Six identical plates, stacked on one bolt, form the friction joint that sets a cymbal's tilt. Alternate plates are tied to the two halves of the joint. Design the plate.

- Bolt: M8, through the plate's centre, which is the datum.
- Each plate is tied to its half by an M4 screw at radius 26 mm. A 0.8 mm washer, 9 mm across, fills the space between two plates of the same half.
- The discs that squeeze the stack are 40 mm across and press only outside a radius of 12 mm. Each half has a recess 41 mm across for the stack, with a pocket 9.6 mm wide for the tie.
- The bolt pulls with 1,250 N. The joint must hold 4.5 N m at a friction of 0.15, without backlash.
- Sweat and damp.
- 120,000 plates a year.

Six plates tied in turn to the two halves give five sliding faces. At a cautious mean radius of 14 mm they hold 1,250 x 0.15 x 0.014 x 5 = 13 N m, where one face would hold 2.6.

The washer between two plates fixes the thickness at 0.8 mm. At 120,000 a year the plate is pierced and blanked from DC01 steel strip, tumbled and chrome plated.

The disc is 39 mm across, nearly the full width of the faces that squeeze it. The tab is 9 mm wide, to match the washer and enter its pocket. An inner plate takes two of the five faces, so at 4.5 N m it carries 1.8 N m, or 69 N at the screw. That bends the tab at its root to about 40 MPa. The root corners have a 1 mm radius.

The centre hole is 8.2 mm and the tab's hole 4.3 mm. That play lets both screws enter. The clamped tab, not the hole's edge, takes the load, so there is no backlash.

CAD program (FreeCAD, mm):

```python
"""Friction plate."""

import FreeCAD as App
import Part
from FreeCAD import Vector

PLAY = 0.2
M8 = 8
PLATE_R = 19.5
PLATE_T = 0.8
TAB_W = 9
TAB_R = 26
TAB_HOLE = 4.3

bottom = -PLATE_T / 2

p1 = Vector(0, -TAB_W / 2, bottom)
p2 = Vector(TAB_R, -TAB_W / 2, bottom)
p3 = Vector(TAB_R + TAB_W / 2, 0, bottom)
p4 = Vector(TAB_R, TAB_W / 2, bottom)
p5 = Vector(0, TAB_W / 2, bottom)
outline = Part.Wire([
    Part.LineSegment(p1, p2).toShape(),
    Part.Arc(p2, p3, p4).toShape(),
    Part.LineSegment(p4, p5).toShape(),
    Part.LineSegment(p5, p1).toShape(),
])
tab = Part.Face(outline).extrude(Vector(0, 0, PLATE_T))

plate = Part.makeCylinder(PLATE_R, PLATE_T, Vector(0, 0, bottom))
plate = plate.fuse(tab).removeSplitter()

# Upright edges where the tab meets the disc
corners = [
    e for e in plate.Edges
    if abs(e.CenterOfMass.z) < 1e-6
    and PLATE_R / 2 < e.CenterOfMass.x < PLATE_R
    and abs(e.CenterOfMass.y) < TAB_W
]
plate = plate.makeFillet(1, corners)

holes = [
    Part.makeCylinder((M8 + PLAY) / 2, 2 * PLATE_T, Vector(0, 0, -PLATE_T)),
    Part.makeCylinder(TAB_HOLE / 2, 2 * PLATE_T, Vector(TAB_R, 0, -PLATE_T)),
]
result = plate.cut(holes)

Part.show(result)
```
